The aluminium deck of a mobile robot, 6.35 mm thick, overhangs at its front corners, and somebody may sit there with 700 N. One stiffener on each side, 400 a year, has to carry the corner back onto the frame rail. Air openings leave one straight lane for it on top of the deck. Measured along that lane from its rear end, the rail's flange lies against the deck's underside from 53 to 155 mm, a plate of the hood crosses at 357 mm, and the load acts at 400 mm. There are 114 mm of height under the top cover. The deck can be drilled in the lane wherever an M6 head under it clears the rail, up to 38 mm and from 170 mm on, and is reachable from below before it is fitted. Dry, indoors.

Height is what stiffens a beam, and there is plenty of it, so a flat bar stands on edge: 12 x 50 mm in 6061-T6. It is a stock section, so the work is one saw cut and three tapped holes.

A length of 350 mm ends short of the hood's plate. The M6 holes are at 10, 190 and 340 mm. Bending is highest at the rail's edge, where the bar is solid: 700 x (400 - 155) / 5,000 = 34 MPa. The middle hole, 35 mm further on, leaves a weaker section: 700 x (400 - 190) / 3,180 = 46 MPa, far below what the alloy yields at.

The rear screw holds the tail down against 700 x 245 / 145 = 1,180 N. The threads are 13 mm deep, and an M6 x 16 screw through the deck uses almost 10 mm of that. Screwing from below leaves the bar's top plain.

The part in FreeCAD (millimetres):

```python
"""Deck rib. A flat bar on edge, screwed to the deck from below; its origin lies under its rear end."""

import FreeCAD as App
import Part
from FreeCAD import Vector

RIB_W = 12
RIB_H = 50
RIB_L = 350
RIB_HOLES, RIB_TAP = (10, 190, 340), 13

rib = Part.makeBox(RIB_W, RIB_L, RIB_H, Vector(-RIB_W / 2, 0, 0))
for y in RIB_HOLES:
    rib = rib.cut(Part.makeCylinder(6 / 2, RIB_TAP, Vector(0, y, 0)))
    rib = rib.cut(Part.makeCylinder(5 / 2, RIB_TAP + 4, Vector(0, y, 0)))

result = rib
Part.show(result)
```
